Closes the upper half of an exoskeleton's back unit, over the boards and a braking resistor.

- Datum: the back plate's rear face, on its centre line at hip height.
- The battery housing below ends at 316 mm. Its skin is 236 mm wide and 74 mm deep, with 26 mm corners and 16 mm rounded rear edges. A lip, 2.8 mm inside the skin, rises 5 mm further.
- Room: 245 mm between screw heads at the sides; the plate ends at 495 mm.
- M4 screws come through the plate 108 mm to each side, at 330 and 458 mm.
- Stop button, M16: on top, 62 mm to the wearer's left and 42 mm behind the plate.
- On the rear, at 334 mm: a rocker switch for a 19.2 × 12.9 mm opening, 30 mm left, and an M8 charge socket, 30 mm right.
- Heat must escape without a fan; drips must stay out.
- 100 a year.

At 100 a year a mould doesn't pay, and slanted vents would need slides in it. Nylon powder printing makes the whole shell in PA12, ready to paint.

The wall is 2.5 mm and continues the housing's skin, so the two read as one body. It goes on from behind, over the housing's lip, with 0.3 mm of play. Water running down therefore passes outside the 4.7 mm lap.

The back plate stands 7 mm above the cover's flat top, and water that gathers there would creep in under the wall's edge if the joint were left bare. Once the cover is screwed on, a 3 mm bead of neutral silicone therefore closes this joint along the top and round both upper corners. Whoever takes the cover off cuts the bead, and lays a new one afterwards.

Sixteen vents, in two columns of eight, let the warm air out. Each slot is 3.5 mm high and rises 6 mm on its way in through a duct. The walls above and below it measure 2 mm upright, which at 45 degrees makes them 1.4 mm thick. The rise exceeds the slot's height, so a drop can't run straight through.

Four bosses inside the side walls have 5 mm holes, 9 mm deep, for melted-in M4 inserts. The screws enter from the plate's front, and none shows at the back.

The stop button's hole is 16.5 mm and the socket's 8.5 mm.

The part in build123d (millimetres):

```python
"""Electronics cover. From the brief's datum, x runs to the wearer's right, y up and z backward. In the helpers, up and down mean along z."""

import math
from build123d import *

RIGHT, LEFT = -1, 1
SIDES = {RIGHT: "right", LEFT: "left"}
WALL = 2.5
CASE_HALF, CASE_BOTTOM, CASE_TOP, CASE_DEPTH, CASE_CORNER, CASE_EDGE = 118, 116, 488, 74, 26, 16
CASE_SEAM = 316
PLAY = 0.3
LOWER_SCREWS, UPPER_SCREWS = ([(s * 108, z) for s in SIDES for z in pair] for pair in ((146, 282), (330, 458)))
STOP_AT, SWITCH_AT, JACK_AT, CASE_VENTS = (62, 42), (-30, 334), (30, 334), 419
VENT, LOUVRE = (56, 3.5), 6  # each vent rises inward through a duct so deep, and sheds drips
cos = lambda degrees: math.cos(math.radians(degrees))


def top(z):
    """A face at z that looks up."""
    return Plane.XY.offset(z)


def under(z):
    """A face at z that looks down."""
    return Plane((0, 0, z), x_dir=(1, 0, 0), z_dir=(0, 0, -1))


def half_section(points):
    with BuildSketch(Plane.XZ) as section:
        Polygon(*points, align=None)
    return section.sketch


def sink(face, points, section):
    """Cuts a hole of this half section at each point. On a face that looks down, the points keep the piece's x and y."""
    flip = -1 if face.z_dir.Z < -0.99 else 1
    tool = Solid.revolve(half_section([(0, 0), *section, (0, section[-1][1])] if section[-1][0] else [(0, 0), *section]).face(), 360, Axis.Z)
    add([face.location * Pos(x, flip * y) * tool for x, y in points], mode=Mode.SUBTRACT)


def holes(face, points, d, depth, point=False):
    """Plain holes; blind ones may end in the drill's point."""
    sink(face, points, [(d / 2, 0), (d / 2, -depth), *([(0, -depth - 0.18 * d)] if point else [])])


def slab(x0, x1, y0, y1, z0, z1, r=0, mode=Mode.ADD):
    """A block between these planes, with upright corners of radius r."""
    with BuildSketch(top(z0)) as outline:
        with Locations(((x0 + x1) / 2, (y0 + y1) / 2)):
            RectangleRounded(x1 - x0, y1 - y0, r) if r else Rectangle(x1 - x0, y1 - y0)
    extrude(outline.sketch, amount=z1 - z0, mode=mode)


CASE_TOP_FACE = Plane((0, CASE_TOP, 0), x_dir=(-1, 0, 0), z_dir=(0, 1, 0))


def case_wall(outer, inner, y0, y1):
    """The back unit's shell between two insets from its skin, from y0 to y1."""
    with BuildPart(mode=Mode.PRIVATE) as wall:
        for inset, mode in ((outer, Mode.ADD), (inner, Mode.SUBTRACT)):
            with BuildPart(mode=mode) as body:
                slab(inset - CASE_HALF, CASE_HALF - inset, CASE_BOTTOM + inset, CASE_TOP - inset, 0, CASE_DEPTH - inset, CASE_CORNER - inset)
                fillet(body.edges().group_by(Axis.Z)[-1], CASE_EDGE - inset)
        slab(-2 * CASE_HALF, 2 * CASE_HALF, y0, y1, 0, CASE_DEPTH, mode=Mode.INTERSECT)
    return wall.part


def case_bosses(screws):
    for x, y in screws:
        slab(*sorted((x - math.copysign(6, x), math.copysign(CASE_HALF - 1, x))), y - 6, y + 6, 0, 16, 2)
    holes(under(0), screws, 5, 9)


# Once the cover is screwed on, a 3 mm bead of neutral silicone seals it to the back plate along the top and round both upper corners
with BuildPart() as cover:
    add(case_wall(0, WALL, CASE_SEAM + PLAY, CASE_TOP))
    case_bosses(UPPER_SCREWS)
    holes(CASE_TOP_FACE, [STOP_AT], 16.5, WALL)
    holes(top(CASE_DEPTH), [JACK_AT], 8.5, WALL)
    with BuildSketch(top(CASE_DEPTH)):
        with Locations(SWITCH_AT):
            Rectangle(19.2, 12.9)
    extrude(amount=-WALL, mode=Mode.SUBTRACT)
    for wall, mode in ((2, Mode.ADD), (0, Mode.SUBTRACT)):
        with BuildSketch(top(CASE_DEPTH)) as vents:
            with Locations((0, CASE_VENTS)):
                with GridLocations(96, 10, 2, 8):
                    SlotCenterToCenter(VENT[0], VENT[1] + 2 * wall)
        extrude(vents.sketch, amount=LOUVRE / cos(45), dir=(0, 1, -1), mode=mode)

result = cover.part
```
